A drag chain brings heater leads and thermocouple cables to a furnace that climbs 200 mm, and this part holds the chain's fixed end to an upright sheet wall 1 mm thick; 30 are needed a year. Measured from the wall's face and from the chain's flat outer side, which stands square to it, the chain's end has two M4 threads 21 mm off the wall and 16 mm apart in height, and the wall has two 4.5 mm holes at the same heights, 15 mm outward from the chain's side. Chain and cables weigh under 0.3 kg, and because the furnace passes in front, nothing may stand more than 45 mm off the wall.

Two faces at right angles, each with two screws, call for a plain angle. It is laser-cut from 2 mm 5052-H32, folded once, tumbled and anodised, which needs no tooling at 30 a year.

- **Load:** 0.3 kg is 3 N, and 3 N x 21 mm = 63 N mm. The leg takes it on edge, where 2 x 30² / 6 = 300 mm³ gives 0.2 N/mm². The screws therefore set the size, not strength.
- **Height:** 30 mm leaves 7 mm from each hole's centre to the edge.
- **Legs:** the chain's leg is 34 mm long, inside the 45 mm limit. The wall's leg is 24 mm long and turns away from the chain, so a key reaches its screws from the front.
- **Bend:** the inside radius is 2 mm. The nearest hole's edge lies almost 9 mm from the bend, so folding does not pull it oval.

CAD program (build123d, mm):

```python
"""Chain bracket."""

import math
from build123d import *

RIGHT, LEFT, BACK, FRONT, UP, DOWN = (Vector(v) for v in ((1, 0, 0), (-1, 0, 0), (0, 1, 0), (0, -1, 0), (0, 0, 1), (0, 0, -1)))
CUT, SIDES = Mode.SUBTRACT, (-1, 1)
CROSS_Y = 210
WALL_T = 1
WALL_Y = CROSS_Y - WALL_T
CHAIN_Y = (169, 207)
CHAIN_MID = sum(CHAIN_Y) / 2
CLEAR = {3: 3.4, 4: 4.5, 5: 5.5, 6: 6.6}


def at(origin, up=UP, x=None):
    """The place at origin whose z axis points along up."""
    return Location(Plane(origin, x_dir=x, z_dir=up))


def drill(d, points, way, depth):
    with Locations(*[at(p, way) for p in points]):
        Cylinder(d / 2, depth, align=(Align.CENTER, Align.CENTER, Align.MIN), mode=CUT)


def outline(points):
    """A face through corners (u, v) or (u, v, radius)."""
    face = Face(Wire.make_polygon([p[:2] for p in points]))
    for u, v, radius in (p for p in points if len(p) == 3):
        face = face.fillet_2d(radius, [min(face.vertices(), key=lambda c: math.hypot(c.X - u, c.Y - v))])
    return face


def folded(points, t, radius=None):
    """The section of a sheet with square bends: one face follows the points, and the metal lies to their left."""
    radius, line = radius or t, [Vector(p) for p in points]
    ways = [(b - a).normalized() for a, b in zip(line, line[1:])]
    near, far = [points[0]], [tuple(line[0] + UP.cross(ways[0]) * t)[:2]]
    for p, a, b in zip(line[1:], ways, ways[1:]):
        left, q = a.cross(b).Z > 0, p + UP.cross(a + b) * t
        near.append((p.X, p.Y, radius + t * left))
        far.append((q.X, q.Y, radius + t * (not left)))
    return outline([*near, points[-1], tuple(line[-1] + UP.cross(ways[-1]) * t)[:2], *far[::-1]])


def prism(face, axis, span, mode=Mode.ADD):
    """Extrudes a face along an axis; its u and v are y, z for "X", x, z for "Y" and x, y for "Z"."""
    plane, way = {"X": (Plane.YZ, RIGHT), "Y": (Plane.XZ, BACK), "Z": (Plane.XY, UP)}[axis]
    extrude(face.moved(Location(way * span[0]) * plane.location), amount=span[1] - span[0], dir=way, mode=mode)


with BuildPart() as bracket:
    prism(folded([(24, 0), (0, 0), (0, -34)], 2), "Z", (-15, 15))
    drill(CLEAR[4], [(0, CHAIN_MID - WALL_Y, s * 8) for s in SIDES], RIGHT, 2)
    drill(CLEAR[4], [(15, 0, s * 8) for s in SIDES], FRONT, 2)

result = bracket.part
```
